Shelf between the compressor bay and the wet bay of a chiller. Datum: floor, middle of the front; x right, y back, z up (mm).

- Rests at the rear on two plates, tops at z = 263.5, M4 threads at x = ±117, y = 310 and 358, for the tank's rear screws.
- Held in front by uprights, rear faces at y = 50, M4 clearance holes at x = -129 and 101, z = 253.
- Carries a flat drip tray. M4 screws come down through it at (±117, 225) for the tank, (-80 and -52, 118 and 184) for the pump, and (±104, 110) for a wall.
- Passes pipes below two collars of the tray, of bore 28 at (-112, 176) and 36 at (112, 167), a 12 mm hose at (102, 283), and 20 mm grommets at (55, 70), (88, 70) and (-108, 74).
- Room: x = ±139, rear panel at y = 377.5.
- Load: tank 70 N, pump 6 N. Damp air. 2,000 a year.

A flat sheet would sag between the front uprights and the rear plates, so the deck is a shallow pan turned upside down. The side flanges are 14.75 mm deep and the front one 20.75 mm, which also gives the uprights a face to screw to.

Take the worst case, the whole 70 N at y = 225, between supports at 50 and 310. The moment is 70 x 175 x 85 / 260 = 4,000 N mm. The two side flanges alone, 1.5 mm thick, have a modulus of 109 mm3, so they see 37 MPa.

Galvanised DX51D stands the damp without a coating step. It is laser-cut and bent, with all openings cut in the flat. Ten press nuts take the screws from tank, pump, wall and uprights, because nobody can hold a nut underneath once the deck is in. The four rear holes are plain and let the tank's screws run on into the plates.

One press nut sits close to an edge: the left one in the front flange. An M4 press nut wants about 7 mm, or the edge bulges and the nut holds less. A flange that ended at x = -134.5 all the way down would leave it 5.5 mm, so on the left the flange is widened below its bend to x = -136, which gives 7 mm and still clears the room's limit at -139.

CAD program (CadQuery, mm):

```python
"""Deck. Shelf for tank and pump"""

import cadquery as cq

SIDES = (-1, 1)
HALF = 140
DEPTH = 380
THIN, THICK = 1, 1.5                          # sheet; every inside radius is one thickness
POST = {-1: -119, 1: 91}                      # inner edges of the front posts
FRONT_GAP = 0.5
CHEEK = {s: POST[s] - s * FRONT_GAP for s in SIDES}
CHEEK_BACK = 50
CHEEK_SCREW = {s: CHEEK[s] + s * 10.5 for s in SIDES}
DECK_TOP = 265
REAR_OUT = DEPTH - THIN
REAR_IN = REAR_OUT - THICK
WALL_FEET = [(s * 104, 110) for s in SIDES]
DECK_GROMMETS = [(55, 70), (88, 70)]
GROMMET_D = 20
DECK_BUSH = (-108, 74)
TRAY_DRAIN = (102, 283)
HOSE_D = 12
PUMP_X = -20
PUMP_Y = 151
PUMP_FEET = [(x, y) for x in (-60, -32) for y in (-33, 33)]
CAPILLARY_BEND = 10
SUCTION_AT = (-112, 176)
DRIER_Y = 278
DRIER_L = 100
RISE_Y = DRIER_Y - DRIER_L - CAPILLARY_BEND - 1       # where capillary and hot gas pass the deck
COLLARS = [(SUCTION_AT, 28), ((112, RISE_Y), 36)]
NUT_HOLE, CLEARANCE = 5.4, 4.5                # M4
NUT_EDGE = 7                                  # from the middle of a press nut to the sheet's edge
DRILL = 4                                     # deep enough for one sheet

END_PLATE_SCREWS = [(s * 117, y) for s in SIDES for y in (310, 358)]
TANK_SCREWS = [(s * 117, 225) for s in SIDES]
PUMP_SCREWS = [(PUMP_X + x, PUMP_Y + y) for x, y in PUMP_FEET]


x, y, z = HALF - 3, CHEEK_BACK + THICK / 2, DECK_TOP - THICK / 2

# Shelf with a flange down each side
start, length = y + 4, REAR_IN - 0.5 - (y + 4)
shelf = (
    cq.Workplane("XY", origin=(0, start, z - 14))
    .box(2 * x + THICK, length, 14 + THICK / 2, centered=(True, False, False))
    .edges("|Y and >Z")
    .fillet(2 * THICK)
)
shelf_inside = (
    cq.Workplane("XY", origin=(0, start, z - 14))
    .box(2 * x - THICK, length, 14 - THICK / 2, centered=(True, False, False))
    .edges("|Y and >Z")
    .fillet(THICK)
)

# Front flange
front = (
    cq.Workplane("XY", origin=(0, y - THICK / 2, z - 20))
    .box(2 * (x - 2.5), 20 + THICK / 2, 20 + THICK / 2, centered=(True, False, False))
    .edges("|X and <Y and >Z")
    .fillet(2 * THICK)
)
front_inside = (
    cq.Workplane("XY", origin=(0, y + THICK / 2, z - 20))
    .box(2 * (x - 2.5), 20 - THICK / 2, 20 - THICK / 2, centered=(True, False, False))
    .edges("|X and <Y and >Z")
    .fillet(THICK)
)

# Widens the flange below its bend, for the left press nut
nut_margin = (
    cq.Workplane("XY", origin=(CHEEK_SCREW[-1] - NUT_EDGE, y - THICK / 2, z - 20))
    .box(NUT_EDGE, THICK, 16, centered=(False, False, False))
)

deck = shelf.cut(shelf_inside).union(front.cut(front_inside)).union(nut_margin)

# Holes down through the shelf
top = cq.Workplane("XY", origin=(0, 0, DECK_TOP))
for points, d in [
    *[([at], d) for at, d in COLLARS],
    ([TRAY_DRAIN], HOSE_D + 3),
    ([*DECK_GROMMETS, DECK_BUSH], GROMMET_D),
    (END_PLATE_SCREWS, CLEARANCE),
    (TANK_SCREWS + PUMP_SCREWS + WALL_FEET, NUT_HOLE),
]:
    deck = deck.copyWorkplane(top).pushPoints(points).hole(d, DRILL)

# Cheek screws in the front flange
deck = (
    deck.copyWorkplane(cq.Workplane("XZ", origin=(0, CHEEK_BACK, 0)))
    .pushPoints([(CHEEK_SCREW[s], DECK_TOP - 12) for s in SIDES])
    .hole(NUT_HOLE, DRILL)
)

result = deck
```
